In a solar module's junction box, this terminal links a ribbon, a bypass diode and, in one box of three, the output lead. It carries 13.3 A and must spread the diode's 5 W. Take x outward from the box's centre. The ribbon, 8 x 0.4 mm, rises at x = 0.7 to 1.1 and is folded outward to x = 10. The diode's cathode tab, 10.2 x 10 mm, starts at x = 1.5 and is centred 10.6 mm to one side. Two 3 mm plastic posts stand at x = 20, 11 mm either side. The lead's 2.6 mm core is welded along the middle from x = 24. An opposite terminal ends at x = -1.5, with up to 14 V between them under silicone. The box is 34 mm wide inside and ends at x = 41. The build needs 1.5 million a year.

Heat sizes this piece, not current. A flat copper plate of 28.5 x 32 x 0.8 mm fills the box's width with 1 mm to spare each side. Even across its two holes it has 20.5 mm² of copper, so 13.3 A makes only 0.65 A/mm², while the diode's tab lies flat on metal that carries its heat away.

The inner edge stands at x = 1.5, 3 mm from the opposite terminal. A notch there, 10.4 mm wide and 2.1 mm deep, lets the ribbon come up with 1.2 mm of play at each side and 2.5 mm behind it. Folded down, the ribbon has 6.4 x 8 mm of plate to be soldered to.

The holes are 3.2 mm for the 3 mm posts. A flat outline with 0.8 mm corner radii suits a progressive die, and tin keeps the faces solderable.

The model, in OpenSCAD:

```openscad
// Plus terminal. Carries the diode's cathode and spreads its heat; the ribbon rises through the notch and is soldered on top.

$fn = 96;

RIBBON_W = 8;
RIBBON_T = 0.4;
LEAD_X = 0.7;
TERMINAL_END = 30;
TERMINAL_W = 32;
TERMINAL_T = 0.8;
TERMINAL_GAP = 3;
TERMINAL_R = 0.8;
RIBBON_PLAY = [2.5, 1.2];
NOTCH_X = LEAD_X + RIBBON_T + RIBBON_PLAY[0];
NOTCH_Y = RIBBON_W / 2 + RIBBON_PLAY[1];
TERMINAL_HALF = [
    [TERMINAL_END, TERMINAL_W / 2],
    [TERMINAL_GAP / 2, TERMINAL_W / 2],
    [TERMINAL_GAP / 2, NOTCH_Y],
    [NOTCH_X, NOTCH_Y]
];
TERMINAL_OUTLINE = concat(
    TERMINAL_HALF,
    [for (i = [len(TERMINAL_HALF) - 1 : -1 : 0]) [TERMINAL_HALF[i][0], -TERMINAL_HALF[i][1]]]
);
POST_X = 20;
POST_Y = 11;
POST_HOLE = 3.2;

// Rounds the outer and inner corners of a profile.
module rounded(r) {
    offset(r = r) offset(delta = -r)
        offset(r = -r) offset(delta = r)
            children();
}

module plate() {
    difference() {
        rounded(TERMINAL_R) polygon(TERMINAL_OUTLINE);
        for (y = [-POST_Y, POST_Y])
            translate([POST_X, y]) circle(d = POST_HOLE);
    }
}

module terminal() {
    linear_extrude(height = TERMINAL_T) plate();
}

terminal();
```
